Datum: centre of the shoulder reducer's output face; z along the arm, x toward the robot's middle.
- Links shoulder and elbow of a welding robot, from one side only.
- Shoulder output: 140 mm, eight M12 on a 90 circle; its 160 mm case starts at x 14.
- Elbow output: z 635, x 22; 94 mm, nine M8 on a 70 circle; its 113 mm case starts at x 32.
- Each reducer drains grease through its middle, M14 plug.
- A 6 mm gauge pin sets each joint's zero: through the arm into the shoulder at z −103, and through the elbow into the arm at z 539, both at y 0.
- A 36 mm cable conduit enters from outside near the shoulder, runs protected along the arm, and leaves near the elbow.
- Elbow stop block: seat at x 26; two M8 at y −8, z 500 and 522; tenon 18 × 40 × 2.5; 4.9 kN.
- Shoulder stops push squarely on the arm's curved edges at z 105: in front with 21.4 kN on a lever of 91 mm, behind with 24.1 kN on 81 mm.
- Peak torques: shoulder 1,960 N m, sideways 1,225.
- Weight loads the shoulder; 400 yearly.

The conduit needs a protected way and the arm must resist twist from a one-sided mount. A closed box does both. It is sand cast in A356 on one core and supplied in T6; aluminium spares the shoulder's drive.

The hubs are 226 and 176 mm across, joined by hollow curves. The walls are 7 mm. Openings at the two ends let the conduit in and out. They weaken the box, so there the inner wall swells to the hubs' thickness. I estimate about 66 MPa at worst from the sideways torque, still to be tested.

Each hub's inner face is milled in one set-up with its reducer seat and ends 2 mm clear of the case. Under the screws the floors are 11.5 mm at the shoulder and 18 at the elbow.

The stop block has a raised, milled pad with a 3 mm pocket, whose walls take the shear off the screws.

The model, in CadQuery:

```python
"""Lower arm. J2 is the shoulder, J3 the elbow. The origin lies on the shoulder's axis in the robot's middle; the brief's datum is at x = -92."""

import math
import cadquery as cq

ARM_L = 635
# Cycloidal reducers: output, out_pcd, out_count, out_screw
RV80 = (140, 90, 8, 12)
RV25 = (94, 70, 9, 8)
OUTPUT_RING = (42, 2)
PLUG_D = 14
LEAD_IN = 0.5
PLAY = 0.06
SQUEEZE = 0.25
PITCH = {3: 0.5, 4: 0.7, 5: 0.8, 6: 1, 8: 1.25, 10: 1.5, 12: 1.75, 14: 1.5, 16: 2, 32: 1.5}
CLEAR = {3: 3.4, 4: 4.5, 5: 5.5, 6: 6.6, 8: 9, 10: 11, 12: 13.5, 16: 18}
STOP_SCREW_AT, STOP_KEY = (-8, 11), (18, 40, 3)  # a tenon under its screws takes the shear
GAUGE = 6
J2_FACE_X = -92
ARM_HUB_R, ARM_SWEEP, ARM_PARTING, ARM_WALL = (113, 88), (2400, 1100), -96, 7  # sweep: radius of the front and back edges
ARM_HUB_X = ((-118, -80), (-100, -62))  # the inner faces are milled with the seats, 2 clear of the reducers' cases
ARM_OUTER, ARM_INNER = ((-167, 125), (-152, 520)), ((-84, 0), (-68, ARM_L))
ARM_RECESS = ((116, -103.5), (96, -88))
ARM_RAMPS = (112, 290, 380, 495)  # heights between which the inner wall thins and swells again
J3_STOP_R = 124
J2_ZERO_R = 103
J3_ZERO_R = 96
J3_FACE_X, J3_HUB_D, STOP_PAD, STOP_PAD_AT = -70, 164, (84, 80), (-66, -18, 521)  # the J3 stop's pad runs into the hub, which is milled round above it


def across(x, y=0, z=0):
    """A workplane square to the joints' axes."""
    return cq.Workplane("YZ", origin=(x, y, z))


def sweep_centre(side):
    """The centre of the lower arm's front (-1) or back (1) edge, which touches both hubs."""
    a, b = (ARM_SWEEP[side > 0] + r for r in ARM_HUB_R)
    along = (a * a - b * b + ARM_L ** 2) / (2 * ARM_L)
    return cq.Vector(side * math.sqrt(a * a - along * along), along)


def tap_drill(d):
    return round(d - PITCH[d] + 0.01, 1)


def drill(profile):
    """A tool that is sunk along -X from the origin, from its (radius, depth) points."""
    return (
        cq.Workplane("XY")
        .polyline([(-depth, radius) for radius, depth in profile])
        .close()
        .revolve(360, (0, 0, 0), (1, 0, 0))
    )


def blind(d, depth):
    """A drill with its point."""
    return drill([(0, 0), (d / 2, 0), (d / 2, depth), (0, depth + 0.3 * d)])


def prism(points):
    """A prism along Y through (x, z) points. Its corners take the third number of their point as radius."""
    body = cq.Workplane("XZ", origin=(0, 150, 0)).polyline([p[:2] for p in points]).close().extrude(300)
    for x, z, *radius in points:
        if radius:
            body = body.edges(cq.selectors.NearestToPointSelector((x, 0, z))).fillet(radius[0])
    return body


def arm_outline(less=0):
    """The two hubs and the hollow sweeps that touch them, on the parting."""
    hubs = [(cq.Vector(0, 0), ARM_HUB_R[0] - less), (cq.Vector(0, ARM_L), ARM_HUB_R[1] - less)]
    sides = []
    for side, sweep in zip((-1, 1), ARM_SWEEP):
        centre = sweep_centre(side)
        low, high = (at + (centre - at).normalized() * r for at, r in hubs)
        middle = centre + ((low + high) * 0.5 - centre).normalized() * (sweep + less)
        sides.append([(p.x, p.y) for p in (low, middle, high)])
    front, back = sides
    return (
        across(ARM_PARTING)
        .moveTo(*front[0])
        .threePointArc(front[1], front[2])
        .threePointArc((0, ARM_L + hubs[1][1]), back[2])
        .threePointArc(back[1], back[0])
        .threePointArc((0, -hubs[0][1]), front[0])
        .close()
    )


def arm_block(less, round_outer, round_inner):
    block = arm_outline(less).extrude(-90, taper=2).union(arm_outline(less).extrude(40, taper=2))
    for (a, b), way, radius in ((ARM_OUTER, -1, round_outer), (ARM_INNER, 1, round_inner)):
        normal = cq.Vector(b[1] - a[1], 0, a[0] - b[0]).normalized() * way
        plane = cq.Plane(cq.Vector(a[0], 0, a[1]) - normal * less, (0, 1, 0), normal)
        block = block.cut(cq.Workplane(plane).rect(2000, 2000).extrude(200))
        block = block.faces("%PLANE").faces(">X" if way > 0 else "<X").edges().fillet(radius)
    return block


def arm_skin():
    x, y, z = STOP_PAD_AT
    width, height = STOP_PAD
    pad = (
        across(ARM_PARTING, y, z)
        .placeSketch(cq.Sketch().rect(width, height).vertices().fillet(12))
        .extrude(x - ARM_PARTING, taper=3)
    )
    foot = cq.selectors.BoxSelector(
        (x - 14, y - width / 2 - 2, z - height / 2 - 2), (x - 3.4, y + width / 2 + 2, z + height / 2 + 2)
    )
    skin = arm_block(0, 24, 7).union(pad).edges(foot).fillet(2.5)
    for at, radius, (_, inner) in zip((0, ARM_L), ARM_HUB_R, ARM_HUB_X):
        skin = skin.union(across(ARM_PARTING, z=at).circle(radius - 4).extrude(inner - ARM_PARTING, taper=3))
    return skin


def arm_room():
    """The way for the conduit, and the scoops through which it enters and leaves. Where a scoop opens the box, the inner wall swells to the hub's thickness."""
    (low, _), (high, _) = ARM_HUB_X
    return (
        arm_block(ARM_WALL, 17, 4)
        .intersect(prism([(low, 0), (low, ARM_RAMPS[0], 60), (-60, ARM_RAMPS[1]), (-60, ARM_RAMPS[2]), (high, ARM_RAMPS[3], 60), (high, ARM_L), (-200, ARM_L), (-200, 0)]))
        .union(prism([(low, -130), (low, 62, 60), (-142, 104, 120), (-180, 140), (-180, -130)]))
        .union(prism([(high, ARM_L + 100), (high, 566, 80), (-130, 519, 30), (-180, 512), (-180, ARM_L + 100)]))
    )


arm = arm_skin().cut(arm_room())
arm = arm.cut(across(STOP_PAD_AT[0], z=ARM_L).circle(J3_HUB_D / 2 + 10).circle(J3_HUB_D / 2).extrude(10))

# J3 stop: the tenon's pocket and its tapped holes
key_width, key_length, key_depth = STOP_KEY
stop_z = ARM_L - J3_STOP_R
arm = arm.cut(across(STOP_PAD_AT[0], STOP_SCREW_AT[0], stop_z).slot2D(key_length, key_width, 90).extrude(-key_depth))
core, floor = tap_drill(8) / 2, 19 + 3 * PITCH[8]
stop_tap = drill([(0, 0), (4, 0), (4, 19), (core, 19), (core, floor), (0, floor + 0.6 * core)])
for side in (-1, 1):
    arm = arm.cut(stop_tap.translate((STOP_PAD_AT[0] - key_depth, STOP_SCREW_AT[0], stop_z + side * STOP_SCREW_AT[1])))

# zero gauge
arm = arm.cut(across(ARM_HUB_X[0][0], z=-J2_ZERO_R).circle(GAUGE / 2).extrude(ARM_HUB_X[0][1] - ARM_HUB_X[0][0]))
arm = arm.cut(blind(GAUGE, 14).translate((STOP_PAD_AT[0], 0, ARM_L - J3_ZERO_R)))

ring_bore, ring_cord = OUTPUT_RING
for at, (outer, inner), (recess, floor), face, (output, out_pcd, out_count, out_screw), jig_pcd in zip(
    (0, ARM_L), ARM_HUB_X, ARM_RECESS, (J2_FACE_X, J3_FACE_X), (RV80, RV25), (164, 132)
):
    # the reducer's seat with its lead-in, and the output screws
    seat_r = (output + PLAY) / 2
    seat = drill([(0, 0), (seat_r + LEAD_IN, 0), (seat_r, LEAD_IN), (seat_r, inner - face), (0, inner - face)])
    arm = arm.cut(seat.translate((inner, 0, at)))
    arm = arm.cut(
        across(floor, z=at)
        .polarArray(out_pcd / 2, 0, 360, out_count)
        .circle(CLEAR[out_screw] / 2)
        .extrude(face - floor)
    )

    # sunk tooling holes
    for side in (-1, 1):
        y = side * jig_pcd / 2
        arm = arm.cut(across(outer, y, at).circle(CLEAR[6] / 2).extrude(inner - outer))
        arm = arm.cut(blind(13, 7).translate((inner, y, at)))

    # the outer recess, the plug's hole and the O-ring's counterbore
    arm = arm.cut(across(outer, z=at).circle(recess / 2).extrude(floor - outer))
    arm = arm.cut(across(floor, z=at).circle(PLUG_D / 2).extrude(face - floor))
    arm = arm.cut(across(face, z=at).circle(ring_bore / 2 + ring_cord).extrude(-(1 - SQUEEZE) * ring_cord))

result = arm
```
